The door of the electrical cabinet is a folded sheet 2000 mm high. On its hinge side it needs an inner edge that carries the hinges and presses on the dust seal.

Measure inward from the door's outer side face, back from its front face and up from its lower edge. The side flange is 2 mm thick and ends 57 mm back. Flat caps, 2 mm thick, close the door at top and bottom. The front corner is rounded with 50 mm.

Four hinge leaves, each 14 mm wide and 32 mm high, lie 4 to 18 mm inward with their front at 57 mm back. They are centred 120, 865, 1135 and 1880 mm up. The seal is soft foam, 28 to 40 mm inward. Its free face is 55 mm back, and the shut door should squeeze it by 2 mm along its whole length.

The door weighs about 50 kg with its screen, and its centre of gravity is 380 mm from the hinges. Twelve a year.

Two things have to lie in one plane 57 mm behind the door's front: the seats of the hinge leaves and the edge that squeezes the foam. A flat strip, 38 mm wide, does both. It starts at the inside of the door's flange and reaches 40 mm inward. The bend at its inner edge has an outside radius of 4 mm, so the strip is flat only to 36 mm inward. It presses 8 of the foam's 12 mm by the full 2 mm, and the last 4 mm less and less. That still gives the 2 mm squeeze along the strip's whole length.

The hinges sit next to the flange, where the strip can hardly bend. The door pulls at the top hinge with about 106 N (490 × 380/1760), if the outer two take it all.

The inner edge is free over almost 2 m, and the foam pushes on it. I fold it forward by 15 mm, which keeps it straight. The lip stays well clear of the rounded corner.

The strip is 1996 mm long, to fit between the caps. It is 2 mm DC01, laser-cut, folded once and welded to the door. The hinge leaves are welded to it, and powder coating follows.

The part in FreeCAD (millimetres):

```python
"""Hinge strip, where it stands in the machine.

The door's outer side face is x = 1580, and inward is -x. Its front face is y = 0, and back is +y. Its lower edge is z = 245.
"""

import FreeCAD as App
import Part
from FreeCAD import Vector

RIGHT = 1580
BACK = 1380
SKIRT, TOP = 245, 2245  # lower and upper edge of the door
SHEET = 2
TRAY = 25
CAGE_TUBE = (40, 5, 7)  # square tube of the cabinet's frame: size, wall, corner radius
CAGE_HALF = CAGE_TUBE[0] / 2
CAGE_FRONT, CAGE_REAR = (160, TRAY, 63), BACK - CAGE_HALF
POST_Y = (CAGE_FRONT[2] + CAGE_HALF, 494, 1108, CAGE_REAR)  # posts of the right side
FRONT_PANEL_Y = (POST_Y[0] - CAGE_HALF, POST_Y[1] + CAGE_HALF)
HINGE_GAP = 6
CABINET_DOOR_EDGE = FRONT_PANEL_Y[0] - HINGE_GAP


def edge_at(shape, x, y):
    """The upright edge at x, y."""
    middle = Vector(x, y, (SKIRT + TOP) / 2)
    return [e for e in shape.Edges if e.CenterOfMass.distanceToPoint(middle) < 0.01]


x, y = RIGHT - 40, CABINET_DOOR_EDGE  # outer corner of the bend
section = [
    (RIGHT - SHEET, y),
    (x, y),
    (x, y - 15),
    (x + SHEET, y - 15),
    (x + SHEET, y - SHEET),
    (RIGHT - SHEET, y - SHEET),
]
points = [Vector(u, v, SKIRT + SHEET) for u, v in section]
strip = Part.Face(Part.makePolygon(points + points[:1])).extrude(Vector(0, 0, TOP - SKIRT - 2 * SHEET))

# the bend's outside radius is two thicknesses
strip = strip.makeFillet(2 * SHEET, edge_at(strip, x, y))
strip = strip.makeFillet(SHEET, edge_at(strip, x + SHEET, y - SHEET))

result = strip
Part.show(result)
```
